A robot's torso is an open drum, and its head turns just above. The drum needs a lid that keeps rain off the drive inside and can be removed.

Heights are from the drum's rim, radii from the head's axis.

- Rim: 356 across, 3 wide. Foam tape on it is 3 thick and seals when squeezed to 2.
- Four seats with M4 threads at radius 163, a quarter turn apart, at a height of 7.
- The head's floor turns at 15; screw heads hang from it to 12.7, between radii 96 and 155.
- A turning stem, 33 across, passes up through the middle. It carries a 62 mm flange higher up, over which the lid must drop.
- A foam ring, 71 to 81 across and 3 high, will be stuck round the opening.
- Drive parts inside reach a height of 2.
- Outdoors, painted; 150 a year.

There are only 15 mm between rim and head, so the lid is a shallow pan. ABS sheet, vacuum formed and routed, gives it in one piece with a cheap tool.

The 3 mm top rests on the four seats at 7, which puts its upper face at 10. That leaves 5 mm to the head, enough for the 3 mm foam ring and for low screw heads. The edge slopes down at 45 degrees from 340 across to the drum's 356, so that water runs off outside.

It ends 2 mm above the rim. The seats therefore fix the foam's squeeze, however hard the screws are drawn.

The opening is 70 mm: it passes the 62 mm flange with 4 mm all round and stays inside the foam ring. Four 4.5 mm holes take the screws.

The model, in CadQuery:

```python
"""Collar: the drum's lid. z is the height over the ground, and the drum's rim lies at 796."""

import math
import cadquery as cq

CLEAR = {3: 3.4, 4: 4.5, 5: 5.5, 6: 6.6, 8: 9}  # clearance holes, ISO 273
WALL = 3  # of the formed and rolled shells
FOAM_GAP = 2
TORSO_R = 178
TORSO_TOP = 796
COLLAR_TOP = 806
COLLAR_SCREW_R = 163
NECK_HOLE = 70
COLLAR_RIM = TORSO_TOP + FOAM_GAP


def turned(points):
    """The solid that a half section of (r, z) points sweeps about z."""
    return cq.Workplane("XZ").polyline(points).close().revolve(360, (0, 0), (0, 1))


def collar_section(inset, below=0):
    rise, slant = COLLAR_TOP - COLLAR_RIM, inset * math.sqrt(2)
    return [(0, COLLAR_RIM - below), (TORSO_R - slant + below, COLLAR_RIM - below), (TORSO_R - rise - slant + inset, COLLAR_TOP - inset), (0, COLLAR_TOP - inset)]


collar = (
    turned(collar_section(0))
    .cut(turned(collar_section(WALL, 1)))
    .faces(">Z")
    .workplane(origin=(0, 0, COLLAR_TOP))
    .hole(NECK_HOLE)
    .polarArray(COLLAR_SCREW_R, 45, 360, 4)
    .hole(CLEAR[4])
)

result = collar
```
